A pigeonhole unit for letters sits inside a desk, and this board closes it above and keeps its uprights in place. The unit's end boards are 693 mm apart inside, with rebates 3 mm deep and 9 high along their upper edges for this board. Two partitions 9 mm thick stand 117 mm either side of the middle. Four dividers 6 mm thick stand at 196.5 and 271.5 mm either side, and are slid in from the front after everything else is glued. The partitions rise 3 mm above this board's underside, the dividers 2.8. The unit is 180 mm deep, and only 0.5 mm remains between it and the desk's top. It carries nothing but itself. One per desk, 150 a year.

The desk's lock rail runs in front of this board and hangs 14 mm below its underside, so the front edge shows only from low down. The board is thin solid mahogany, 9 mm thick, routed and varnished, with the grain along its length, so that it swells and shrinks in depth together with the solid mahogany end boards and partitions. It is 699 mm long, which puts 3 mm into each end board, and takes the unit's full 180 mm depth.

Six grooves 3 mm deep in the underside hold the uprights: two 9.2 mm wide for the partitions and four 6.2 mm wide for the dividers. They run right through from front to back. That lets the dividers slide in last, and each groove is a simple straight cut. The 0.2 mm of play allows a hand fit with glue. Under each groove 6 mm of wood remains, plenty for a board without load. The upper face stays plain, since it slides in just below the desk's top.

The part in CadQuery (millimetres):

```python
"""Pigeonhole top, drawn upside down: z = 0 is its plain upper face, and the grooved underside faces up."""

import cadquery as cq

FIT = 0.2
THIN = 9
DADO = 3
DIVIDER = 6
BAY = 225
NEST_D = 180
BAY_X, DIVIDER_XS = BAY + THIN, (-BAY / 6, BAY / 6)
SIDES = (-1, 1)
length = BAY + 2 * BAY_X

result = (
    cq.Workplane("XY")
    .box(length + 2 * DADO, NEST_D, THIN, centered=(True, True, False))
    .faces(">Z")
    .workplane()
    .pushPoints([(s * BAY_X + x, 0) for s in SIDES for x in DIVIDER_XS])
    .rect(DIVIDER + FIT, NEST_D)
    .cutBlind(-DADO)
    .pushPoints([(s * BAY_X / 2, 0) for s in SIDES])
    .rect(THIN + FIT, NEST_D)
    .cutBlind(-DADO)
)
```
